The ring finger of a prosthetic hand swings on a fixed steel stem, 5.43 mm in diameter. Next to it the stem grows into a hexagon, 7 mm across flats. Your part fills the gap between them and keeps the finger from sliding towards the hexagon.

Measure from the hexagon's end face. The finger's flat side is at 2.5 mm. It is a plate with a bronze bush set flush in it, 7 mm outside and 5.5 mm inside. We want about 0.3 mm of end play in this gap. A strap that moves with the finger passes 5.5 mm from the stem's axis, and your part must not touch it.

The finger swings 41°, and a sideways knock on it may press with 25 N. Some grease is present. One for each hand, 1,000 a year.

With only a sideways 25 N now and then, a light aluminium ring is enough, turned and reamed in one go and anodised against wear.

It is 2.2 mm long in a gap of 2.5 mm, which gives the 0.3 mm of end play. The bore is 5.5 mm, so it slides onto the stem with 0.07 mm to spare and needs no fastening: hexagon and finger keep it in place.

The end towards the finger is 9 mm across. It covers the bronze bush and reaches past it onto the plate, so a knock presses on both. At a radius of 4.5 mm it also keeps 1 mm from the strap. The first 1.2 mm, towards the hexagon, is a neck of 7.5 mm. Both ends of the bore are chamfered by 0.3 mm.

CAD program (FreeCAD, mm):

```python
"""Finger collar. Z runs along the stem towards the finger, and the hexagon's end face is at z = 14.5."""

import FreeCAD as App
import Part
from FreeCAD import Vector

EDGE = 0.3  # lead-in chamfer
RING_X = 17
HEX_TO = 14.5
COLLAR_D, COLLAR_NECK_D, COLLAR_STEP = 9, 7.5, 15.7
STEM_D = 5.5
END_PLAY = 0.3  # between collar and finger


def lathe_points(outside, inside):
    """The half section of a turned piece in the XZ plane, up the outside and down the bore, with its chamfers."""
    nodes = [(Vector(n[0] / 2, 0, n[1]), n[2] if len(n) > 2 else 0) for n in [*outside, *inside[::-1]]]
    points = []
    for k, (corner, size) in enumerate(nodes):
        neighbours = (nodes[k - 1][0], nodes[(k + 1) % len(nodes)][0])
        points += [corner + (n - corner).normalize() * size for n in neighbours] if size else [corner]
    return points


def turned(outside, inside):
    points = lathe_points(outside, inside)
    profile = Part.Face(Part.makePolygon(points + points[:1]))
    return profile.revolve(Vector(0, 0, 0), Vector(0, 0, 1), 360)


COLLAR = ([(COLLAR_NECK_D, HEX_TO, 0.2), (COLLAR_NECK_D, COLLAR_STEP), (COLLAR_D, COLLAR_STEP, 0.2), (COLLAR_D, RING_X - END_PLAY, 0.2)], [(STEM_D, HEX_TO, EDGE), (STEM_D, RING_X - END_PLAY, EDGE)])

result = turned(*COLLAR)
Part.show(result)
```
